- Middle shaft of a two-stage reducer: design for 79 Nm, either direction, 229 rpm, in oil.
- z in mm, rearward from the output shaft's shoulder.
- Carries two roller bearings, bore 20, at z 49–63 and z 118–132. Each takes thrust from the shaft in one direction.
- Drives an 87-tooth gear whose axis lies 55 below: module 1, pressure angle 25°, left-hand helix 7.73°, shift −0.15, z 65–115, tooth force 6.8 kN. Flanks are not ground.
- Is driven by a gear with bore 18.99 and hub z 132–164, key 6×6×28 starting at z 133.5. That gear goes on last, warm, when the shaft is already in its case, and no push may pass through the rollers.
- Yearly number: 5,000.

The mating gear and the 55 centre distance leave 22 teeth for this shaft. Their root is 20.0 across, so a separate pinion on a 20 mm shaft is impossible, and I cut the teeth into the shaft itself. It is 16MnCr5, turned from bar, hobbed, carburised and ground on its seats.

The root is as thick as the journals, so the hob runs out without a weakening neck. The teeth fill the whole space from z 63 to 118, and their ends are the shoulders that pass thrust to the inner rings.

Under 6.8 kN the shaft bends about 0.011 and twists about 0.014 over the 50 mm of mesh, so straight flanks would bear hardest at their ends, above all the rear one, where the torque comes in. I therefore have both flanks of each tooth hobbed back by 0.02 at both ends of the mesh, and by a further 0.01 that grows evenly from the front end to the rear. That sets the rear end 0.025 behind the middle, where bend and twist together bring it about 0.02 forward. The hobbing machine does this in the same cut. The program lists both sizes for it, and its solid shows the nominal tooth, with straight flanks.

Behind the rear journal the shaft steps down to 19, so the bearing passes over the gear's seat. A keyseat 3.5 deep carries the torque, and a circlip groove at z 164 secures the hub.

The rear centre hole is tapped M6. A bolt there draws the warm gear home against the shaft, and no push passes through the rollers. Reliefs 0.3 deep beside the teeth let the grinding wheel clear the shoulders.

CAD program (FreeCAD, mm):

```python
"""Countershaft."""

import FreeCAD as App
import Part
from FreeCAD import Vector
from math import acos, atan, cos, degrees, pi, radians, sin, tan

COUNTER_Y = 55  # countershaft above the output axis
TIGHT = 0.006
POINT = 140  # drill point
TAP_DRILL = {6: 5, 8: 6.8, 10: 8.5, 12: 10.5}
COUNTER_FRONT = (20, 47, 14, 49)  # NJ204, takes the forward thrust
COUNTER_REAR = (20, 47, 14, 118)  # NJ204, takes the rearward thrust
M2, COUNTER_TEETH, GEAR_TEETH, SHIFT2 = 1, 22, 87, 0.15  # the pinion's root is as thick as its journals, so the hob runs out without a neck
PRESSURE, BACKLASH = 25, 0.06
# For the hobbing machine; the solid has straight flanks. The shaft bends and twists under load, so each flank is hobbed back:
# by the crown (0.02) at both ends of the mesh (z 65 and 115), and by the taper (0.01) from its front end to its rear end, where the torque comes in
HELIX2 = degrees(acos(M2 * (COUNTER_TEETH + GEAR_TEETH) / 2 / COUNTER_Y))
COUNTER = (M2, COUNTER_TEETH, SHIFT2, HELIX2, COUNTER_FRONT[3] + COUNTER_FRONT[2], COUNTER_REAR[3])  # from bearing to bearing
WHEEL_HUB = (19, 32, COUNTER[5] + COUNTER_REAR[2], 1)
DRAW_TAP, DRAW_SINK_D = (6, 16, 20), 8  # the countershaft's rear centre hole, plugged in the furnace, takes the bolt that draws its gear on
COUNTER_END_Z = 168
RELIEF_R = 1
RELIEF_H = 0.3
CENTRE_D = 5
WHEEL_KEY = (6, 6, 28, 133.5, 3.5)
COUNTER_GROOVE = (18, 164, 165.3)  # DIN 471: groove diameter, from, to


def spun(profile):
    """A body of revolution through (diameter, z) points."""
    points = [Vector(d / 2, 0, z) for d, z in profile]
    face = Part.Face(Part.makePolygon(points + points[:1]))
    return face.revolve(Vector(0, 0, 0), Vector(0, 0, 1), 360)


def solid(profile):
    """The same, closed along the axis."""
    return spun([(0, profile[0][1]), *profile, (0, profile[-1][1])])


def tip(d):
    return d / 2 / tan(radians(POINT / 2))


def radii(gear):
    """Root, pitch and tip radius."""
    module, teeth, shift, helix = gear[:4]
    pitch = module * teeth / 2 / cos(radians(helix))
    return pitch - module * (1.25 - shift), pitch, pitch + module * (1 + shift)


def twist(gear, z):
    """How far a tooth has turned at z."""
    return degrees((z - gear[4]) * tan(radians(gear[3])) / radii(gear)[1])


def spline(points):
    curve = Part.BSplineCurve()
    curve.interpolate(points)
    return curve.toShape()


def toothed(gear):
    """Helical involute teeth. They are left as hobbed, since the shop has no gear grinder"""
    module, teeth, shift, helix, z0, z1 = gear
    root, pitch, top = radii(gear)
    angle = atan(tan(radians(PRESSURE)) / cos(radians(helix)))
    base = pitch * cos(angle)

    def polar(r, a):
        return Vector(r * cos(a), r * sin(a), z0)

    def flank(r, side, turn):
        roll = acos(min(base / r, 1))
        half = (pi / 2 + 2 * shift * tan(radians(PRESSURE)) - BACKLASH / module) / teeth + tan(angle) - angle - tan(roll) + roll
        root_fillet = 0.06 * module / r * (r == root)
        return polar(r, turn + side * (half + root_fillet))

    steps = [root + (top - root) * k / 6 for k in range(7)]
    pitch_angle = 2 * pi / teeth
    edges = []
    for k in range(teeth):
        turn = k * pitch_angle
        edges += [
            spline([flank(r, -1, turn) for r in steps]),
            Part.Arc(flank(top, -1, turn), polar(top, turn), flank(top, 1, turn)).toShape(),
            spline([flank(r, 1, turn) for r in steps[::-1]]),
            Part.Arc(flank(root, 1, turn), polar(root, turn + pitch_angle / 2), flank(root, -1, turn + pitch_angle)).toShape(),
        ]

    # the section runs along the axis and turns with the helix
    axis = Part.Wire([Part.makeLine(Vector(0, 0, z0), Vector(0, 0, z1))])
    guide = Part.makeHelix(360 / twist(gear, z1) * (z1 - z0), z1 - z0, 1)
    guide.translate(Vector(0, 0, z0))
    sweep = Part.BRepOffsetAPI.MakePipeShell(axis)
    sweep.setAuxiliarySpine(guide, True, 0)
    sweep.add(Part.Wire(edges))
    sweep.build()
    sweep.makeSolid()
    return sweep.shape()


# journals on either side of the teeth
front, back, seat = (d + TIGHT for d in (COUNTER_FRONT[0], COUNTER_REAR[0], WHEEL_HUB[0]))
front_journal = solid([(COUNTER_FRONT[0] - 1, COUNTER_FRONT[3]), (front, COUNTER_FRONT[3] + 1), (front, COUNTER[4])])
rear_journal = solid([
    (back, COUNTER[5]), (back, WHEEL_HUB[2] - 1), (seat, WHEEL_HUB[2]),
    (seat, COUNTER_END_Z - 0.7), (WHEEL_HUB[0] - 1, COUNTER_END_Z),
])

# round run-outs for the grinding wheel beside the shoulders
reliefs = [
    Part.makeTorus(d / 2 - RELIEF_H + RELIEF_R, RELIEF_R, Vector(0, 0, z))
    for d, z in (
        (COUNTER_FRONT[0], COUNTER[4] - RELIEF_R),
        (COUNTER_REAR[0], COUNTER[5] + RELIEF_R),
    )
]

# circlip groove
groove_d, groove_z0, groove_z1 = COUNTER_GROOVE
groove = spun([(groove_d, groove_z0), (groove_d + 8, groove_z0), (groove_d + 8, groove_z1), (groove_d, groove_z1)])

# keyseat
key_x = WHEEL_HUB[0] / 2 - WHEEL_KEY[4]
key_r = WHEEL_KEY[0] / 2
key_z0 = WHEEL_KEY[3] + key_r
key_z1 = WHEEL_KEY[3] + WHEEL_KEY[2] - key_r
key_outline = [
    Part.LineSegment(Vector(key_x, -key_r, key_z0), Vector(key_x, -key_r, key_z1)),
    Part.Arc(Vector(key_x, -key_r, key_z1), Vector(key_x, 0, key_z1 + key_r), Vector(key_x, key_r, key_z1)),
    Part.LineSegment(Vector(key_x, key_r, key_z1), Vector(key_x, key_r, key_z0)),
    Part.Arc(Vector(key_x, key_r, key_z0), Vector(key_x, 0, key_z0 - key_r), Vector(key_x, -key_r, key_z0)),
]
key = Part.Face(Part.Wire([e.toShape() for e in key_outline])).extrude(Vector(WHEEL_KEY[1], 0, 0))

centre_hole = spun([
    (0, COUNTER_FRONT[3]), (CENTRE_D, COUNTER_FRONT[3]),
    (0, COUNTER_FRONT[3] + CENTRE_D / 2 / tan(radians(30))),
])

# blind tapped hole with its countersink and drill point
m, thread, depth = DRAW_TAP
core = TAP_DRILL[m]
sink_depth = (DRAW_SINK_D - m) / 2 / tan(radians(30))
draw_hole = spun([
    (0, COUNTER_END_Z), (DRAW_SINK_D, COUNTER_END_Z), (m, COUNTER_END_Z - sink_depth),
    (m, COUNTER_END_Z - thread), (core, COUNTER_END_Z - thread),
    (core, COUNTER_END_Z - depth), (0, COUNTER_END_Z - depth - tip(core)),
])

counter = (
    front_journal.fuse(rear_journal)
    .cut([*reliefs, groove, key])
    .fuse(toothed(COUNTER))
    .cut([centre_hole, draw_hole])
)

result = counter
Part.show(result)
```
